- Covers the display opening in the control panel of a warehouse machine and keeps dust and fingers off the screen.
- Datum: the middle of the opening, which is 72 mm wide and 55 mm high, in a flat ABS face.
- A membrane keypad's upper edge lies 37 mm below the datum.
- The flat part of the face reaches 70 mm to each side and 102 mm above the datum.
- The screen must be read through it. Beyond the opening, it should finish the upper part of the face.
- Loads: a pressing finger and a wiping cloth. Indoors, 500 a year.

This is a flat window with nothing to carry but a finger, so it is 1 mm tinted acrylic, glued to the face. Laser cutting leaves a clean edge on acrylic and needs no tool.

The lower edge is 34 mm below the opening's middle. That leaves 6.5 mm to glue on under the opening and 3 mm to the keypad. At the sides there are at least 16 mm of glued border.

Upward it runs on to 84 mm and fills the face to 18 mm short of where it starts to round off. It widens from 104 mm at the bottom to 110 mm at the top. The lower corners have a 4 mm radius and the upper ones 12 mm, so no sharp point can be picked loose.

The part in OpenSCAD (millimetres):

```openscad
// Display glass. y is up, and z = 0 lies on the face; the origin is 122 mm below the middle of the opening.

$fn = 96;

KEYPAD_V = 61;
LEGEND_T = 1;

bottom = KEYPAD_V + 27;
top = 206;
bottom_half = 52;
top_half = 55;
bottom_r = 4;
top_r = 12;

// the sides lean outwards towards the top
lean = atan((top_half - bottom_half) / (top - bottom));

// centre of a right-hand corner arc at height y, touching the side
function centre(y, r) = [bottom_half + (y - bottom) * tan(lean) - r / cos(lean), y];

function arc(c, r, from, to, n = $fn / 4) =
    [for (i = [0 : n]) let (a = from + (to - from) * i / n) c + r * [cos(a), sin(a)]];

module outline() {
    hull()
        for (side = [0, 1])
            mirror([side, 0])
                polygon(concat(
                    arc(centre(bottom + bottom_r, bottom_r), bottom_r, -90, -lean),
                    arc(centre(top - top_r, top_r), top_r, -lean, 90)
                ));
}

linear_extrude(LEGEND_T)
    outline();
```
